Along both flanks of a rail shunter, brackets carry the deck's overhang and the rails to which the skirts are fixed. Widths are from the track's middle, heights from the paving.

- Girder: outer web face at 887 mm. Its bottom flange reaches 934, top face at 468 high; its top flange reaches 904, from 1,011 to 1,027.
- Deck: underside at 1,027, out to 1,085.
- Skirt rail: back face at 1,086.5, from 185 to 935 high.
- The skin has a groove along the side, which comes in to 1,079 at a height of 985.
- Axleboxes reach out to 949 and, at full bump, up to 415.
- Load: a share of the body, 0.65 kN, and a fitter on the deck's edge, 1 kN, both near 1,050.
- Quantity: 144 a year.

The load is small: 1.65 kN at 163 mm from the web is 0.27 kN m, on a root over 500 mm high. At 8 mm thickness that is under 1 MPa. The part is a spacer between many neighbours, and its shape comes from them.

From the web it runs out under the deck to 1,074 mm, which stays behind the groove. Below the groove it steps out to 1,086.5 and backs the skirt rail over its full height. The lower edge slants from 967 mm at the girder's foot to 1,041 at the rail's foot, so that the axlebox can rise beside it. A corner of 38 mm is cut off at the top to clear the girder's flange.

A window of 90 x 340 mm takes out weight where nothing needs the metal. At 144 a year, laser-cut S235 plate without a bend is the simplest way to get this outline.

The model, in build123d:

```python
"""Outrigger. It carries the deck's overhang and a skirt rail, and steps back behind the groove."""

from build123d import *

SKIN = 2.5  # sheet of the whole body
HALF = 1100  # half the width
INSIDE = HALF - SKIN
GROOVE = 18
TREAD_R = 250
FLANGE_H = 28
RIM = 135
BACK_TO_BACK = 1353  # standard gauge, 1435
AXLE_Z = TREAD_R + FLANGE_H
WHEEL_Y = (BACK_TO_BACK + RIM) / 2
BOX_GAP = 90
BOX_W = 90
WING_Z = -96
COIL_L = 250
SEAT_T = 8
DECK_Z = 1035
DECK_T = 8
UNDER_DECK = DECK_Z - DECK_T
WEB_T = 16
WEB_Y = BOX_GAP + BOX_W / 2  # the outer web stands over horns and springs
SOLE_Z = AXLE_Z + WING_Z + COIL_L + 2 * SEAT_T
SOLE_T = 20
WEB_LOW = SOLE_Z + SOLE_T
GIRDER_OUT = WHEEL_Y + WEB_Y + WEB_T / 2
RAIL_T = 8
RAIL_Z = (185, 935)
OUTRIGGER_T = 8
SHIM_T = 3
RAIL_Y = INSIDE - SHIM_T - RAIL_T / 2


def plate(t, outline, holes=(), windows=()):
    """A flat piece from z = 0 to t. holes: (diameter, places); windows: (size, corner radius, places)."""
    with BuildPart() as piece:
        with BuildSketch():
            Rectangle(*outline) if len(outline) == 2 else Polygon(*outline, align=None)
            for d, places in holes:
                with Locations(*places):
                    Circle(d / 2, mode=Mode.SUBTRACT)
            for size, r, places in windows:
                with Locations(*places):
                    RectangleRounded(*size, r, mode=Mode.SUBTRACT)
        extrude(amount=t)
    return piece.part


rail, step, snipe = RAIL_Y - RAIL_T / 2, HALF - GROOVE - 8, 38
outline = [(rail - 45, RAIL_Z[0]), (rail, RAIL_Z[0]), (rail, RAIL_Z[1]), (step, RAIL_Z[1] + 15), (step, UNDER_DECK), (GIRDER_OUT + snipe, UNDER_DECK)]
outline += [(GIRDER_OUT, UNDER_DECK - snipe), (GIRDER_OUT, WEB_LOW + 15), (GIRDER_OUT + 15, WEB_LOW + 2), (GIRDER_OUT + 80, WEB_LOW + 2)]

result = plate(OUTRIGGER_T, outline, windows=[((90, 340), 40, [((GIRDER_OUT + rail) / 2, 740)])])
```
